Conveyor belts in a baggage vehicle are tensioned by pushing the idler's shaft outward with an M6 screw on each side. The screw's tip needs something on the side plate to push against. Each vehicle needs ten, so 600 a year.

Datum: the idler's nominal axis and the side plate's inner face.

- The tip meets the block 16 from the axis and 8 from the plate, at axis height.
- Two 5.5 holes in the 2 mm plate lie 30 from the axis, 12 above and 12 below it. M5 x 12 screws come from outside.
- The roller's end is 16 from the plate and passes beside the block.
- The 15 mm shaft can move 6 towards the block.
- The belt's strands run 40 above and below the axis.
- Push: up to 1 kN.
- Damp air.

A plain steel block does this, and at 600 a year it should need little work: laser cut from 12 mm S235, two holes drilled and tapped M5 in a jig, then zinc plated.

Thickness is settled from two sides. The M6 tip, 8 mm from the plate, covers 5 to 11 mm, so 12 mm supports all of it; the roller's end still passes with 4 mm to spare. The screws reach 10 mm into the thread.

Along the belt the block is 28 mm long, centred on its screws, which puts its end face 16 mm from the idler's axis. The shaft at its nearest is 2.5 mm away. The length also stops the block from prying off: 1 kN at 8 mm is 8 N m, and with 14 mm from screws to heel each screw takes about 290 N.

It is 40 mm high, which leaves 8 mm from the screws' centres to the edge.

CAD program (FreeCAD, mm):

```python
"""Jack block. The origin is on the side plate's inner face, midway between the screws and 30 from the idler's axis; x runs along the belt, y up, and z toward the plate."""

import FreeCAD as App
import Part
from FreeCAD import Vector

HALF = 20
JACK_L = 28
JACK_T = 12
JACK_HOLES = [(0, -12), (0, 12)]


def block(x0, x1, y0, y1, z0, z1, r=0):
    box = Part.makeBox(x1 - x0, y1 - y0, z1 - z0, Vector(x0, y0, z0))
    if not r:
        return box
    upright = [e for e in box.Edges if e.BoundBox.ZLength > (z1 - z0) / 2]
    return box.makeFillet(r, upright)


def holes(shape, d, spots, low=-3000, high=3000):
    return shape.cut([Part.makeCylinder(d / 2, high - low, Vector(u, v, low)) for u, v in spots])


abutment = block(-JACK_L / 2, JACK_L / 2, -HALF, HALF, -JACK_T, 0, 2)
abutment = holes(abutment, 5, JACK_HOLES)

result = abutment
Part.show(result)
```
